Two upright 316L hose tubes need a common carrier that closes the mouth of a laboratory bottle. Taking the bottle's axis as datum, the tubes stand at 9.25 mm either side. Each has a 6.96 mm spigot, to be cut to this part's thickness, below an 8.8 mm shoulder with a small radius in the corner. A cap flange with a 32.2 mm opening presses from above, and a rubber ridge on a 36.5 mm circle pushes back from below with up to 420 N. Ribs on a 41.4 mm circle surround the part, which must turn inside them. There is 2.9 mm of height for it. A hand may push 100 N sideways on a tube, 30.3 mm above the top face. The lower face meets sample, ethanol and steam, and its joints must be tight and free of crevices. We need 10,000 a year.

The tubes are 316L and the joints must be tight without crevices, so this part is 316L too and is laser welded to them from the wetted face. A flat round plate at 10,000 a year suits blanking and piercing from strip in one stroke.

The 41 mm diameter leaves 0.2 mm a side inside the ribs and 4.4 mm a side under the flange. The sideways push brings 100 x 30.3 = 3,030 N mm to one hole. In 2.66 mm strip I estimate 94 MPa, to be tested, against a yield of about 170 MPa.

The holes are reamed to 7.0 mm, which leaves the weld a gap of 0.02 mm a side. A countersink to 7.4 mm on the top face clears the radius under the tube's shoulder, so the tube seats flat. The 11.5 mm web between the holes and 7.75 mm to the rim are ample for piercing.

CAD program (CadQuery, mm):

```python
"""Disc."""

import cadquery as cq

PORT_PITCH = 18.5
DISC_D, DISC_T = 41, 2.66
HOLE_D, SINK_D = 7, 7.4  # reamed; the countersink clears the radius under the tube's shoulder
PORTS_X = -PORT_PITCH / 2, PORT_PITCH / 2

result = (
    cq.Workplane("XY")
    .circle(DISC_D / 2)
    .extrude(DISC_T)
    .faces(">Z")
    .workplane(origin=(0, 0, DISC_T))
    .pushPoints([(x, 0) for x in PORTS_X])
    .cskHole(HOLE_D, SINK_D, 90)
)
```
